An upright tube hoop carries the controls of an indoor cart. Its right leg needs a foot on the side rail; 300 are wanted a year.

Taking y from the nose, z from the floor and x outward from the centre line: the rail's top is at z 228, from x 195 to 245. The leg is steel tube, 26.9 mm outside, with its axis at x 186, y 120. Four ribs round the leg reach 27.5 mm from its axis and need a seat. Two M10 bolts go down through the rail at x 210, y 82 and 160.

The foot also holds a side sensor's bracket, which lies against a face at y 53 with M4 screws at x 221, z 248 and 268.

People lean on the hoop: allow 44 N m fore and aft at this leg. A rail cover ends at y 45.

The foot has two faces to offer, a flat one on the rail and an upright one for the sensor, so it is one 4 mm S235 sheet with one bend. Laser cutting suits 300 a year.

The base is 70 x 125 mm. Its inner edge at x 158 gives the inner rib a full seat, although the leg stands inside the rail's edge. A 27.3 mm hole takes the tube and centres it for welding.

The bolts are 78 mm apart, so 44 N m puts 564 N on each. The farther bolt lies 12.5 mm behind the rear rib's toe and 24 mm outboard of it, so 27 mm away. This bends the base to about 106 N/mm², taken over the 54 mm of sheet between the tube's hole and the rear edge; S235 yields at 235.

The front tab rises to z 276 and is tapped M4 directly: 4 mm gives nearly six turns. Free corners are rounded by 5 mm. It is coated together with the hoop after welding.

The model, in build123d:

```python
"""Hoop foot right. Here x runs to the cart's left, so the finished foot lies at negative x; the sizes below are those of its mirror image."""

from build123d import *

CLEAR = {3: 3.4, 4: 4.5, 5: 5.5, 6: 6.6, 8: 9, 10: 11}
DECK = 228
BOLT_X = 210
FRONT_BOLTS_Y = (82, 160)
PLATE_T, FLANGE_X = 4, 228
HOOP_X = 186
HOOP_Y = 120
HOOP_D = 26.9
FOOT_X, FOOT_Y, FOOT_TAB_Z = (158, FLANGE_X), (53, 178), 276
WHISKER_SCREWS = [(221, z) for z in (248, 268)]


def bent(points, t, r=None):
    """The section of a sheet t thick that lies left of a line of points, bent to the inside radius r (t if left out)."""
    r, line = r or t, [Vector(p) for p in points]
    ways = [(b - a).normalized() for a, b in zip(line, line[1:])]
    lefts = [Vector(-w.Y, w.X) for w in (ways[0], *ways, ways[-1])]
    other = [p + (a + b) * (t / (1 + a.dot(b))) for p, a, b in zip(line, lefts, lefts[1:])]
    with BuildSketch() as sketch:
        Polygon(*line, *reversed(other), align=None)
        for p, q, a, b in zip(line[1:], other[1:], ways, ways[1:]):
            for corner, radius in zip((p, q), (r + t, r) if a.cross(b).Z > 0 else (r, r + t)):
                fillet(sketch.vertices().sort_by_distance(corner)[0], radius)
    return sketch.sketch


def along_x(sketch, x0, x1, mode=Mode.ADD):
    """Extrudes a sketch in (y, z) from x0 to x1."""
    extrude(Plane.YZ.offset(x0) * sketch, amount=x1 - x0, dir=(1, 0, 0), mode=mode)


def holes(axis, level, points, d, depth=7):
    """Holes along an axis, reaching depth to each side of a level."""
    with Locations({"x": Plane.YZ.offset(level), "y": Plane.XZ.offset(-level), "z": Plane.XY.offset(level)}[axis]):
        with Locations(*points):
            Hole(d / 2, depth)


def make_hoop_foot_left():
    with BuildPart() as foot:
        along_x(bent([(FOOT_Y[0], FOOT_TAB_Z), (FOOT_Y[0], DECK), (FOOT_Y[1], DECK)], PLATE_T), *FOOT_X)
        fillet(foot.edges().filter_by(Axis.Y).group_by(Axis.Z)[-1] + foot.edges().filter_by(Axis.Z).group_by(Axis.Y)[-1], 5)
        holes("z", DECK, [(BOLT_X, y) for y in FRONT_BOLTS_Y], CLEAR[10])
        holes("z", DECK, [(HOOP_X, HOOP_Y)], HOOP_D + 0.4)
        holes("y", FOOT_Y[0], WHISKER_SCREWS, 4)
    return foot.part


piece = make_hoop_foot_left()

with BuildPart() as part:
    add(piece)
    mirror(about=Plane.YZ, mode=Mode.REPLACE)

result = part.part
```
